- A loose mat for a serving robot's tray. It keeps dishes from sliding and rattling, and should look like table linen.
- Datum: the middle of the tray's floor.
- The floor is flat over 560 x 284 mm; beyond that, rounded edges rise into sloping walls.
- Four countersunk screw heads lie flush in the floor, 219 mm to each side, 89 mm behind and 65 mm ahead. They should be hidden.
- Small sensors on the end walls come within 280 mm of the middle.
- Staff lift it out to wipe or replace it, without tools.
- Food, grease and warm plates.
- 200 a year, with no budget for a special tool.

A loose mat has to lie flat by itself and wipe clean, so it is coated fabric, 1.5 mm thick. It is cut by laser straight from a drawing, so 200 a year needs no die, and a fancy edge costs only cutting time.

That edge gives the look of linen: 54 scallops of 21 mm radius, 18 along each long side and 9 along each short one, all bulging outward.

Over the scallops the mat measures about 557 x 283 mm. It therefore stays on the flat part of the floor, with 0.7 mm to spare at front and back and 1.8 mm at the ends. A larger one would climb the rounded edges and lift. It also stops short of the sensors.

All four screw heads lie well inside its outline. The mat needs no holes or fasteners, since the tray's walls keep it in place.

CAD program (CadQuery, mm):

```python
"""Mat."""

import cadquery as cq

MAT_W, MAT_L, MAT_T, SCALLOPS, SCALLOP_R = 556, 282, 1.5, (18, 9), 21


def steps(first, last, count):
    return [first + (last - first) * k / count for k in range(count + 1)]


def mat_scallops():
    """Where the scallops of the mat's edge meet, anticlockwise."""
    x, y = MAT_W / 2 - 6, MAT_L / 2 - 6
    half = [(u, -y) for u in steps(-x, x, SCALLOPS[0])[:-1]] + [(x, v) for v in steps(-y, y, SCALLOPS[1])[:-1]]
    return half + [(-u, -v) for u, v in half]


spots = mat_scallops()
outline = cq.Workplane("XY").moveTo(*spots[0])
for spot in spots[1:] + spots[:1]:
    outline = outline.radiusArc(spot, -SCALLOP_R)
mat = outline.close().extrude(MAT_T)

result = mat
```
